- Covers the underside of a spraying drone's floor plate, keeping spray and dirt off its screws and leads.
- Datum: plate centre, x right, y to the rear. The plate is an eight-sided outline 261 mm wide and 307 mm long; its slanted sides lie 158.5 mm from the centre, square to lines at 60° from x.
- Four M3 pillars stand 12 mm down from the plate at (±92, 0) and (0, ±136).
- Leg sockets, 26 mm wide, centred on y = ±72, reach from x = ±91 outward past the edge.
- Three cable grommets lie within x ±32.5, y 91.5 to 124.5. A 48 x 24 mm plug on the leads must pass.
- A battery slides out below: stay within 20 mm of the plate.
- Sun, chemicals, washing.
- 200 a year.

This is a shallow tray with no structural load, made 200 times a year, so I vacuum-form it from ASA, which stands sunlight. One simple form and a routing jig are enough.

The rim follows the plate's outline. The walls lean 20° and the edges are rounded to 6 mm, so the sheet draws evenly and releases. The wall is 1.8 mm and the depth 13.5 mm. With its floor on the 12 mm pillars, the rim stops 0.3 mm short of the plate, so the screws pull on the pillars and don't bow the tray.

Four notches, 36 mm wide and starting at x = ±85, leave 5 mm beside each leg socket. At the rear, one 70 x 38 mm slot clears all three grommets by 2.5 mm and lets the battery plug through, so the tray can be fitted over the finished battery leads.

The model, in build123d:

```python
"""Lower shell."""

import functools
import math
from build123d import *

def sin(degrees):
    return math.sin(math.radians(degrees))


def cos(degrees):
    return math.cos(math.radians(degrees))


def corners(x, y):
    return [(x, y), (-x, y), (-x, -y), (x, -y)]


def mirrored(half):
    """A closed outline from its +x half."""
    return [*half, *[(-x, y) for x, y in reversed(half)]]


ARM_STEP = 60
CLEAR = {3: 3.4, 4: 4.5, 5: 5.5, 6: 6.4}
BODY_HALF, BODY_NOSE, BODY_FACET = 134, 157, 162  # from the centre to the sides, the nose and the slanted faces
SHELL_POST, SHELL_WALL, SHELL_DRAFT, SHELL_INSET, SHELL_ROUND, SHELL_GAP = 12, 1.8, 20, 3.5, 6, 0.3
SHELL_DEPTH = SHELL_POST + SHELL_WALL - SHELL_GAP
SHELL_POSTS = [(92, 0), (-92, 0), (0, 136), (0, -136)]
SHELL_NOTCH_X, SHELL_NOTCH_W, SHELL_NOTCH_R = 85, 36, 5.5
SHELL_SLOT, SHELL_SLOT_Y = (70, 38, 12), 108  # the main plug passes through it
LEG_Y = 72
UP = (Align.CENTER, Align.CENTER, Align.MIN)
CUT = Mode.SUBTRACT


def rod(d, z0, z1, mode=Mode.ADD):
    """A cylinder along z, from z0 to z1, at the present locations."""
    with Locations((0, 0, min(z0, z1))):
        Cylinder(d / 2, abs(z1 - z0), align=UP, mode=mode)


def body_plan(inset):
    """The body's eight corners; the four slanted faces stand square to their arms."""
    half, nose, facet = BODY_HALF - inset, BODY_NOSE - inset, BODY_FACET - inset
    x, y = (facet - nose * sin(ARM_STEP)) / cos(ARM_STEP), (facet - half * cos(ARM_STEP)) / sin(ARM_STEP)
    return mirrored([(x, -nose), (half, -y), (half, y), (x, nose)])


@functools.cache
def shell_skin():
    """Upside down, with the rim on z = 0."""
    with BuildPart() as skin:
        with BuildSketch():
            Polygon(*body_plan(SHELL_INSET), align=None)
        extrude(amount=SHELL_DEPTH, taper=SHELL_DRAFT)
        fillet(skin.edges().filter_by_position(Axis.Z, 1, SHELL_DEPTH), SHELL_ROUND)
    return skin.part


def shell_cutouts():
    with BuildSketch() as cutouts:
        with Locations(*corners(BODY_HALF, LEG_Y)):
            RectangleRounded(2 * (BODY_HALF - SHELL_NOTCH_X), SHELL_NOTCH_W, SHELL_NOTCH_R)
        with Locations((0, SHELL_SLOT_Y)):
            RectangleRounded(*SHELL_SLOT)
    return cutouts.sketch


with BuildPart() as shell:
    add(shell_skin())
    offset(amount=-SHELL_WALL, openings=shell.faces().sort_by(Axis.Z)[0])
    extrude(shell_cutouts(), SHELL_DEPTH, mode=CUT)
    with Locations(*SHELL_POSTS):
        rod(CLEAR[3], 0, SHELL_DEPTH, CUT)

result = shell.part
```
